- Job: a collar that hides a humanoid robot's neck from behind and from the sides. The front stays open.
- Datum: the neck's axis, on top of the 8 mm deck that it stands on.
- The neck is 40 mm across, with a 70 mm flange from 67 to 71 up. The head's underside is 73 up, and the head is 142 wide.
- It is held from below, through the deck, by two 2.9 x 16 tapping screws, 36 to each side and 14 behind the axis.
- A cable comes up through deck windows that start 46 to each side.
- A radio receiver, 14 high, stands on the deck from 58 behind.
- It carries only itself, and knocks from hands. Indoor use.
- Ten a year; the look may change between batches.

Nothing loads this part, so looks and small numbers decide. It is printed in PA12 powder and painted: no mould, and a new shape costs only a new file.

The wall is 2.5 mm. At the deck the collar is 82 wide, which keeps it inside the cable windows. It flares to 112 at the top, under the wider head, and ends 71 up, 2 short of the head, so the two never rub. Its back stands 48 behind the neck's axis at the deck and 54 at the top, clear of the receiver.

Seen from the side, the front edge rises straight, 22 ahead of the axis, to 27 up, and leans forward from there to the top; the front stays open. The neck reaches 20 ahead, so the sides cover it with 2 to spare. An edge that started 15 ahead would leave up to 5 mm of it uncovered in the collar's lower half.

Two 9 mm pillars, 12 high, grow out of the side walls over the deck's holes. Each has a 2.2 mm pilot, 9 deep, for the 8 mm of screw that comes through the deck. No screw shows from outside.

The part in FreeCAD (millimetres):

```python
"""Cowl. The dark collar behind and beside the neck.
The deck's top is z = 662, the neck's axis is x = 0, y = 6, and the front looks along -y."""

import math
import FreeCAD as App
import Part
from FreeCAD import Vector

BOSS = 9
TAPPING_PILOT = 2.2
COVER_WALL = 2.5
TOP_DECK_T = 8
SIDE_TOP = 662
NECK_TOP = 733


def rounded(points):
    """A polygon of (x, y, z) or (x, y, z, corner radius)."""
    corners, runs = [Vector(*p[:3]) for p in points], []
    for k, (p, at) in enumerate(zip(points, corners)):
        if len(p) < 4:
            runs.append((at,))
            continue
        a = (corners[k - 1] - at).normalize()
        b = (corners[(k + 1) % len(points)] - at).normalize()
        half = a.getAngle(b) / 2
        back = p[3] / math.tan(half)
        middle = at + (a + b).normalize() * (p[3] / math.sin(half) - p[3])
        runs.append((at + a * back, middle, at + b * back))
    edges = []
    for run, following in zip(runs, runs[1:] + runs[:1]):
        if len(run) == 3:
            edges.append(Part.Arc(*run).toShape())
        edges.append(Part.LineSegment(run[-1], following[0]).toShape())
    return Part.Wire(edges)


def evenly(rows, step=12):
    """Rows at even steps, on curves that pass through the given ones and never overshoot them."""
    gaps = [math.hypot(b[0] - a[0], max(abs(v - u) for u, v in zip(a[1:5], b[1:5]))) for a, b in zip(rows, rows[1:])]
    rates = [[(v - u) / h for u, v in zip(a, b)] for a, b, h in zip(rows, rows[1:], gaps)]
    slopes = [rates[0], *([2 * p * q / (p + q) if p * q > 0 else 0 for p, q in zip(a, b)] for a, b in zip(rates, rates[1:])), rates[-1]]
    out, count = [], max(round(sum(gaps) / step), 4)
    for i in range(count + 1):
        s, k = i * sum(gaps) / count, 0
        while k < len(gaps) - 1 and s > gaps[k]:
            s, k = s - gaps[k], k + 1
        t, h = s / gaps[k], gaps[k]
        out.append([(1 + 2 * t) * (1 - t) ** 2 * a + t * (1 - t) ** 2 * h * p + t * t * (3 - 2 * t) * b + t * t * (t - 1) * h * q
                    for a, b, p, q in zip(rows[k], rows[k + 1], slopes[k], slopes[k + 1])])
    return out


def skin(rows, wall=0.0, step=16):
    """A body lofted along z through bevelled sections (z, x0, x1, y0, y1, front bevel in x and y, rear bevel in x and y, corner radius).
    With wall: the room inside it, which runs out by 1 at both ends."""
    line = evenly(rows, step)
    if wall:
        for end, inward in ((0, 1), (-1, -1)):
            gap = abs(line[end + inward][0] - line[end][0])
            line[end] = [u - (v - u) / gap for u, v in zip(line[end], line[end + inward])]
    wires = []
    for k, (z, *sides, fx, fy, bx, by, r) in enumerate(line):
        a, b = line[max(k - 1, 0)], line[min(k + 1, len(line) - 1)]
        x0, x1, y0, y1 = (v + (-1) ** i * wall * min(math.hypot(1, (b[i + 1] - a[i + 1]) / (b[0] - a[0])), 2) for i, v in enumerate(sides))
        fx, fy, bx, by = (v * (1 - 0.55 * wall / max(w, v)) for v, w in ((fx, fy), (fy, fx), (bx, by), (by, bx)))
        corners = [(x0, y0 + fy), (x0 + fx, y0), (x1 - fx, y0), (x1, y0 + fy), (x1, y1 - by), (x1 - bx, y1), (x0 + bx, y1), (x0, y1 - by)]
        wires.append(rounded([(*c, z, max(r - wall, 1)) for c in corners]))
    return Part.makeLoft(wires, True, False, False, 8)


COWL_BOLTS = [(36, 20), (-36, 20)]
BOLT_LENGTH = 16
COWL_ROWS = [(SIDE_TOP, -41, 41, -70, 54, 9, 9, 20, 20, 10), (692, -43, 43, -70, 54, 9, 9, 20, 20, 10), (NECK_TOP, -56, 56, -70, 60, 9, 9, 22, 22, 10)]
COWL_SIDE = [(-16, 650), (90, 650), (90, 740), (-52, 740), (-16, 696, 20)]  # the neck reaches forward to y = -14

# Pillars round the screws stay in the room
bosses = [Part.makeCylinder(BOSS / 2, 13, Vector(x, y, SIDE_TOP - 1)) for x, y in COWL_BOLTS]
room = skin(COWL_ROWS, COVER_WALL).cut(bosses)
cowl = skin(COWL_ROWS).cut(room)

side = Part.Face(rounded([(-70, *p) for p in COWL_SIDE])).extrude(Vector(140, 0, 0))
cowl = cowl.common(side)

# Pilot holes for tapping screws, which end in the drill's point
depth = BOLT_LENGTH - TOP_DECK_T + 1
for x, y in COWL_BOLTS:
    hole = Part.makeCylinder(TAPPING_PILOT / 2, depth, Vector(x, y, SIDE_TOP))
    point = Part.makeCone(TAPPING_PILOT / 2, 0, 0.18 * TAPPING_PILOT, Vector(x, y, SIDE_TOP + depth))
    cowl = cowl.cut(hole.fuse(point))

result = cowl.removeSplitter()
Part.show(result)
```
